This foot carries a 12 kg robot arm on a training bench and lets its supply in; 600 are needed a year, as light as is sensible. With z = 0 on the bench, it stands on four M6 threads at 45° on a 110 mm circle and two 5 mm pins at (10, ±55), and must not go on turned round. The first joint's plug, Ø82.97, enters from above to z = 87.55, with sixteen radial M3 threads at z = 91.85 and a 3 mm pin standing out 3 mm toward +x; a Ø92 barrel turns from z = 96.85 up. The plug's bevel squeezes an O-ring of 1 mm cord into the corner at z = 87.55, which seals this coupling, and an elastic ring covers the screws, flush with the barrel, in a step 9 high and 1.2 deep. A potted cable feed-through, Ø16 with a Ø30 flange and four M3 on 24 mm, must seal the joint from below, and an M12 × 1 socket, 18 long, lies flush in the side. The joint tilts and twists the foot with up to 107 N m, amid dust and splashes.

A hollow cone with a closed deck suits gravity die casting in A356 at this volume; the interfaces are then machined, and it is painted. The foot is Ø129, and the bolts go down Ø12 wells to seats 14 mm thick, so nothing stands outside it. Tilted over a diagonal, the worst bolt bears 107 / 0.11 = 973 N, little for an M6.

One pin has a reamed hole, the other a slot 8 long, so their spacing needn't be exact. The pins sit 55.9 mm from the centre and the rim begins at 56.4. A foot turned the wrong way therefore lands on them.

The 5 mm deck carries the feed-through and is 2 mm thicker beneath it, for the M3 threads. The collar on top has a Ø83 bore, 9 deep, with countersunk holes for the radial screws and a slot for the pin. A ball-shaped cut takes the knife edge off each well's mouth.

CAD program (FreeCAD, mm):

```python
"""Base."""

import math
import FreeCAD as App
import Part
from FreeCAD import Vector

SHOULDER_HEIGHT = 150.55


class Size:
    """One size of joint. Its z runs from the output toward the cap, and its side port points along +x."""

    def __init__(self, r, neck, radials):
        self.r = r  # radius at mouth and port
        self.neck = neck  # port's axis to the mouth
        self.radials = radials  # screws round a coupling

    @property
    def plug(self):
        return 2 * self.r - 9

    @property
    def collar(self):
        return 2 * (self.r - RING_T)


LARGE = Size(46, 54, radials=16)
CLEAR = {2: 2.4, 2.5: 2.9, 3: 3.4, 4: 4.5, 5: 5.5, 6: 6.6}
SUNK_HEAD, SUNK_BELOW = 6.72, 0.2  # ISO 10642 M3, and how far it lies under a round face
LEAD_IN = 0.5
DRILL_POINT = 140
RING_W = 9
RING_T = 1.2
KEY_SLOT = (3.05, 6.2)
RADIAL_Z = -4.7
PLUG_LEDGE = 2.5
BASE_D, BASE_SKIRT, BASE_CONE, BASE_BLEND, BASE_WALL = 129, 20, 75, 20, 4.5
BASE_RIM = (8, 28)  # width and height; it is wide enough to land on the pins if the base is turned the wrong way
BASE_TOP = SHOULDER_HEIGHT - LARGE.neck
BOLT_CIRCLE, BOLT_WELL, BOLT_SEAT, BOLT_BOSS = 110, 12, 14, 20
LIP_CIRCLE, LIP_D, LIP_Z = 121, 10, 31.5  # a ball cut takes the knife edge off each well's mouth
BASE_PIN, BASE_PIN_AT, BASE_PIN_DEPTH, BASE_SLOT = 5, (10, 55), 10, 8
INLET_THREAD = (12, 1)
INLET_CBORE = (14, 1.8)
INLET_Z = 8
DECK_Z = 57
DECK_T = 5
FEED_X = -20
FEED = 16
FEED_CIRCLE = 24
TONGUE_W, TONGUE_T = 31, 2  # a pad under the deck, from the feed-through to the far wall


def polar(r, angle):
    return r * math.cos(math.radians(angle)), r * math.sin(math.radians(angle))


def circle_angles(count, half=False):
    return [(k + 0.5 * half) * 360 / count for k in range(count)]


def on_circle(d, angles):
    return [polar(d / 2, a) for a in angles]


def corners(profile):
    """Corners in the XZ plane of a turned profile whose points are (diameter, z) or (diameter, z, chamfer)."""
    points, out = [Vector(p[0] / 2, 0, p[1]) for p in profile], []
    for k, (p, given) in enumerate(zip(points, profile)):
        beside = (points[k - 1], points[(k + 1) % len(points)])
        out += [p + (q - p).normalize() * given[2] for q in beside] if len(given) > 2 else [p]
    return out


def half_section(profile):
    points = corners(profile)
    return Part.Face(Part.makePolygon(points + [points[0]]))


def spun(profile):
    return half_section(profile).revolve(Vector(0, 0, 0), Vector(0, 0, 1), 360)


def band(inside, outside, z0, z1):
    return [(inside, z0), (outside, z0), (outside, z1), (inside, z1)]


def point_length(d):
    return d / 2 / math.tan(math.radians(DRILL_POINT / 2))


def reamed(d, depth):
    """A blind reamed hole with its pilot hole, from z = 0 downward."""
    pilot = round(d - 0.2, 1)
    return spun([(0, 0.5), (d, 0.5), (d, -depth), (pilot, -depth), (pilot, -depth - 0.6), (0, -depth - 0.6 - point_length(pilot))])


def bored(d, depth):
    return spun(band(0, d, -depth, 0.5))


def countersunk(depth):
    top = SUNK_HEAD + 2 * SUNK_BELOW
    return spun([(0, 0.5), (top + 1, 0.5), (CLEAR[3], (CLEAR[3] - top) / 2), (CLEAR[3], -depth), (0, -depth)])


def radial(d, z, angle):
    """A place on a cylinder, with its z pointing outward."""
    turn = App.Placement(Vector(0, 0, 0), App.Rotation(Vector(0, 0, 1), angle))
    return turn * App.Placement(Vector(d / 2, 0, z), App.Rotation(Vector(0, 1, 0), 90))


def above(shape, points, z):
    return [shape.translated(Vector(x, y, z)) for x, y in points]


def below(shape, points, z):
    return above(shape.rotated(Vector(0, 0, 0), Vector(1, 0, 0), 180), points, z)


def coupling_places(s, d):
    """The radial screws of a coupling. Its z = 0 is the collar's end, +z points out of the collar, and the key pin lies on +x."""
    return [radial(d, RADIAL_Z, a) for a in circle_angles(s.radials, half=True)]


def collar_cuts(s):
    """Countersunk holes and the key slot of a collar."""
    slot = Part.makeBox(6, KEY_SLOT[0], KEY_SLOT[1] + 1, Vector(s.plug / 2 - 1, -KEY_SLOT[0] / 2, -KEY_SLOT[1]))
    return [countersunk(4.5).transformed(p.toMatrix()) for p in coupling_places(s, s.collar)] + [slot]


def collar_profile(s):
    return [(s.plug, -RING_W), (s.collar, -RING_W), (s.collar, 0), (s.plug, 0, LEAD_IN)]


def base_bolts():
    return on_circle(BOLT_CIRCLE, circle_angles(4, half=True))


def base_pins():
    return [(BASE_PIN_AT[0], side * BASE_PIN_AT[1]) for side in (1, -1)]


def feed_screws():
    return [(FEED_X + x, y) for x, y in on_circle(FEED_CIRCLE, circle_angles(4))]


def tongue():
    """The feed-through's pad, with drafted sides and a round end."""
    z, height = DECK_Z - TONGUE_T, TONGUE_T + 1
    low = TONGUE_W / 2
    high = low + height * math.tan(math.radians(10))
    end = Part.makeCone(low, high, height, Vector(FEED_X, 0, z), Vector(0, 0, 1), 180)
    end = end.rotated(Vector(FEED_X, 0, 0), Vector(0, 0, 1), -90)
    section = Part.makePolygon([
        Vector(FEED_X, -low, z),
        Vector(FEED_X, low, z),
        Vector(FEED_X, high, z + height),
        Vector(FEED_X, -high, z + height),
        Vector(FEED_X, -low, z),
    ])
    return end.fuse(Part.Face(section).extrude(Vector(-BASE_D / 2, 0, 0))).removeSplitter()


def base_hollow():
    """The room under the deck, less the bosses for bolts and pins and the feed-through's pad."""
    slope = (BASE_D - 2 * LARGE.r) / (BASE_CONE - BASE_SKIRT)
    rim, deck = BASE_D - 2 * BASE_RIM[0], BASE_D - 2 * BASE_WALL - 2 - slope * (DECK_Z - BASE_SKIRT)
    hollow = spun([(0, -3), (rim, -3), (rim - 1.5, BASE_RIM[1]), (deck, DECK_Z, 2), (0, DECK_Z)])
    hollow = hollow.rotated(Vector(0, 0, 0), Vector(0, 0, 1), 45)  # its seam lies inside a bolt's boss
    bolt_boss = spun([(0, -4), (BOLT_BOSS - 2, -4), (BOLT_BOSS + 2, DECK_Z + 1), (0, DECK_Z + 1)])
    hollow = hollow.cut(above(bolt_boss, base_bolts(), 0))
    pin_boss = spun([(0, -4), (BASE_SLOT + 6, -4), (BASE_SLOT + 10, DECK_Z + 1), (0, DECK_Z + 1)])
    hollow = hollow.cut(above(pin_boss, base_pins(), 0))
    return hollow.cut(tongue()).removeSplitter()


def blend(before, corner, after, radius):
    """The arc that rounds a corner between two straight lines."""
    a, b = (before - corner).normalize(), (after - corner).normalize()
    half = a.getAngle(b) / 2
    reach = radius / math.tan(half)
    middle = (a + b).normalize() * (radius / math.sin(half) - radius)
    return Part.Arc(corner + a * reach, corner + middle, corner + b * reach)


def base_section():
    """Skirt, cone and neck run into each other in blends."""
    neck, ledge = BASE_TOP - RING_W, LARGE.plug - 2 * PLUG_LEDGE
    profile = [(0, 0), (BASE_D, 0), (BASE_D - 1, BASE_SKIRT), (2 * LARGE.r + 0.6, BASE_CONE), (2 * LARGE.r, neck), (ledge, neck), (ledge - 2, DECK_Z + DECK_T, 2), (0, DECK_Z + DECK_T)]
    points = corners(profile)
    lower = blend(points[1], points[2], points[3], BASE_BLEND)
    upper = blend(points[2], points[3], points[4], BASE_BLEND)
    straight = Part.makePolygon([upper.EndPoint] + points[4:] + points[:2] + [lower.StartPoint])
    cone = Part.LineSegment(lower.EndPoint, upper.StartPoint)
    return Part.Face(Part.Wire(straight.Edges + [lower.toShape(), cone.toShape(), upper.toShape()]))


def lip_cuts():
    """A round-bottomed cut at the mouth of each bolt's well."""
    ball = Part.makeSphere(LIP_D / 2, Vector(0, 0, 0), Vector(0, 0, 1), -90, 0, 360)
    lip = ball.fuse(Part.makeCylinder(LIP_D / 2, BASE_CONE)).removeSplitter()
    lip = lip.translated(Vector(-LIP_CIRCLE / 2, 0, LIP_Z))
    return [lip.rotated(Vector(0, 0, 0), Vector(0, 0, 1), a) for a in circle_angles(4, half=True)]


def pin_slot(x, y):
    """A slot along y for the second pin, from z = 0 upward."""
    r, reach = BASE_PIN / 2, (BASE_SLOT - BASE_PIN) / 2
    a, b = Vector(x + r, y + reach, 0), Vector(x - r, y + reach, 0)
    c, d = Vector(x - r, y - reach, 0), Vector(x + r, y - reach, 0)
    outline = [
        Part.Arc(a, Vector(x, y + reach + r, 0), b),
        Part.LineSegment(b, c),
        Part.Arc(c, Vector(x, y - reach - r, 0), d),
        Part.LineSegment(d, a),
    ]
    return Part.Face(Part.Wire([e.toShape() for e in outline])).extrude(Vector(0, 0, BASE_PIN_DEPTH))


def make_base():
    base = base_section().revolve(Vector(0, 0, 0), Vector(0, 0, 1), 360)
    base = base.rotated(Vector(0, 0, 0), Vector(0, 0, 1), 180)  # its seam lies opposite the inlet
    base = base.cut(base_hollow())

    top = Vector(0, 0, BASE_TOP)
    base = base.fuse(spun(collar_profile(LARGE)).translated(top)).removeSplitter()
    base = base.cut([c.translated(top) for c in collar_cuts(LARGE)])

    base = base.cut(above(bored(BOLT_WELL, BASE_CONE - BOLT_SEAT), base_bolts(), BASE_CONE))
    base = base.cut(lip_cuts())
    base = base.cut(below(bored(CLEAR[6], BOLT_SEAT), base_bolts(), 0))

    hole, slot = base_pins()
    base = base.cut(below(reamed(BASE_PIN, BASE_PIN_DEPTH), [hole], 0))
    base = base.cut(pin_slot(*slot))

    inlet = radial(BASE_D, INLET_Z, 0).toMatrix()
    base = base.cut(bored(INLET_THREAD[0], BASE_RIM[0] + 2).transformed(inlet))
    base = base.cut(bored(*INLET_CBORE).transformed(inlet))

    base = base.cut(above(bored(FEED + 0.5, DECK_T + TONGUE_T), [(FEED_X, 0)], DECK_Z + DECK_T))
    base = base.cut(above(bored(3, DECK_T + TONGUE_T), feed_screws(), DECK_Z + DECK_T))
    return base.removeSplitter()


result = make_base()
Part.show(result)
```
